Springs press this moving plate against a friction disc to hold a motor's shaft, and a magnet pulls it back by 0.15 mm to release it. It lives in a 2.95 mm space between the disc, 36 mm across, and the magnet's pole faces, which span radii of 6 to 10.4 mm and 18 to 24.5 mm. On a 42.5 mm circle, three 5 mm spacers pass it at 20°, 140° and 260°, and the 5.5 mm heads of three screws at 100°, 220° and 340°. The springs press at 60°, 180° and 300°. It must slide freely but not turn under 0.57 N m, and clear a 10.5 mm shaft. The gap may only vary from 0.10 to 0.19 mm. We use 20,000 a year.

The plate carries flux from one pole to the other, so it is low-carbon steel, DC01, blanked in a compound die. Its thickness sets the air gap: 2.95 less 0.15 gives 2.8 mm. Sheet doesn't hold that closely, so 0.1 mm is ground off each face, to within 0.01 mm. Zinc keeps rust out of the gap.

It is 49 mm outside, as wide as the outer pole. The 13 mm bore gives up 0.5 mm of the inner pole's edge and clears the shaft by more than a millimetre.

Three slots of 5.1 mm, open at the rim, guide it on the spacers. At 0.57 N m each spacer takes 0.57 / (3 x 0.02125) = 8.9 N, little enough to slide under. These slots run 0.3 mm deeper than the spacers' circle asks, so that only their flanks touch. Three wider slots of 6.4 mm clear the screw heads. All six end outside 18 mm radius, so the friction disc meets an unbroken face. Between them the springs have solid plate to press on.

The model, in build123d:

```python
"""Brake armature."""

from build123d import *

BRAKE_D = 49
BRAKE_CIRCLE = 42.5
SPACER_TURN = 20
MOUNT_TURN = 100
ARMATURE_T = 2.8
ARMATURE_BORE = 13
GUIDE_SLOT = 5.1
GUIDE_RUN_OUT = 0.3
HEAD_SLOT = 6.4


def shape(corners, plane=Plane.XY):
    """A polygon; a third number rounds that corner."""
    with BuildSketch(plane) as sketch:
        Polygon(*[corner[:2] for corner in corners], align=None)
        for radius in {corner[2] for corner in corners if len(corner) == 3}:
            places = [Vector(*corner[:2]) for corner in corners if corner[2:] == (radius,)]
            fillet([vertex for vertex in sketch.vertices() if any((Vector(vertex) - place).length < 1e-4 for place in places)], radius)
    return sketch.sketch


def section(corners):
    """A half section through (radius, z) corners, to be revolved about Z."""
    return shape(corners, Plane.XZ)


def band(r0, r1, z0, z1):
    return section([(r0, z0), (r1, z0), (r1, z1), (r0, z1)])


def rim_slots(turn, width, run_out=0):
    """Three slots that open in the rim of a brake plate, and run out that far inside the screws' circle."""
    with BuildSketch() as sketch:
        with PolarLocations(BRAKE_CIRCLE / 2 + 3 - run_out, 3, turn):
            SlotCenterToCenter(6, width)
    return sketch.sketch


with BuildPart() as armature:
    revolve(band(ARMATURE_BORE / 2, BRAKE_D / 2, 0, ARMATURE_T), Axis.Z)
    extrude(rim_slots(SPACER_TURN, GUIDE_SLOT, GUIDE_RUN_OUT), ARMATURE_T, mode=Mode.SUBTRACT)
    extrude(rim_slots(MOUNT_TURN, HEAD_SLOT), ARMATURE_T, mode=Mode.SUBTRACT)

result = armature.part
```
